A hoist's load hangs on this pawl between strokes. It swings on a 9.7 mm pin, in a gap of 6.5 mm between a shoulder and a clip, and stops a ratchet disc whose axis is 66 mm from the pin. The disc is 6 mm thick and has 20 teeth with radial stopping faces from 43.5 to 48 mm radius; the face to be caught stands 36 degrees round from the pin and pushes toward it. A spring wire, 1.2 mm thick, presses with about 4 N on the pawl's outer edge, 25 mm from the pin, and the cover leaves 18 mm outward of the pin's axis. At proof load one pawl may take 3.1 kN alone. It clicks over every tooth while lifting, with little grease; 12,000 a year.

The tooth pushes toward the pin, so the pawl works as a short strut. The line of force passes the pin about 7.6 mm on the ratchet's side. The load therefore pulls the nose deeper into the tooth, and the spring only has to start it.

The nose ends on a radius of the ratchet, so it meets the tooth flat. Its rounded tip reaches to about 0.6 mm above the root and, between the rounded corners, bears on about 2.6 mm of the tooth's height, at some 200 MPa. The inner edge is hollowed with a 20 mm radius and stays clear of the other crests.

The head is 23 mm across round a 10 mm bore, which leaves 6.5 mm of wall. The shape is flat and as thick as the ratchet, so it is pierced and blanked from 6 mm 16MnCr5. Carburising gives nose and bore a hard skin over a tough core.

CAD program (FreeCAD, mm):

```python
"""Pawl."""

import math

import FreeCAD as App
import Part
from FreeCAD import Vector

PLATE = 6
RATCHET_R = 48
RATCHET_ROOT = 43.5
PAWL_R = 66
PAWL_BITE = 36
PAWL_PIN_D = 10


def polar(r, degrees):
    return r * math.cos(math.radians(degrees)), r * math.sin(math.radians(degrees))


def outline(corners):
    """A polygon of corners (x, y, radius)."""
    points = [Vector(x, y, 0) for x, y, radius in corners]
    arcs, edges = [], []
    for corner, before, at, after in zip(corners, points[-1:] + points, points, points[1:] + points):
        a, b, radius = (before - at).normalize(), (after - at).normalize(), corner[2]
        half = a.getAngle(b) / 2
        cut = radius / math.tan(half)
        middle = at + (a + b).normalize() * (radius / math.sin(half) - radius)
        arcs.append((at + a * cut, middle, at + b * cut))
    for arc, following in zip(arcs, arcs[1:] + arcs[:1]):
        edges.append(Part.Arc(*arc).toShape())
        edges.append(Part.LineSegment(arc[2], following[0]).toShape())
    return Part.Face(Part.Wire(edges))


def pawl_corner(r, degrees, radius):
    """A corner of the pawl, given about the ratchet's axis."""
    x, y = polar(r, degrees - PAWL_BITE)
    return x - PAWL_R, y, radius


PAWL_RIM = [(11.5, 11.5, 11), (-11.5, 11.5, 11), (-11.5, -14, 20), pawl_corner(RATCHET_ROOT + 0.15, 0.2, 0.8), pawl_corner(RATCHET_R + 5, 0.2, 3), (11.5, -8, 11)]

pawl = outline(PAWL_RIM).extrude(Vector(0, 0, PLATE))
result = pawl.cut(Part.makeCylinder(PAWL_PIN_D / 2, PLATE))
Part.show(result)
```
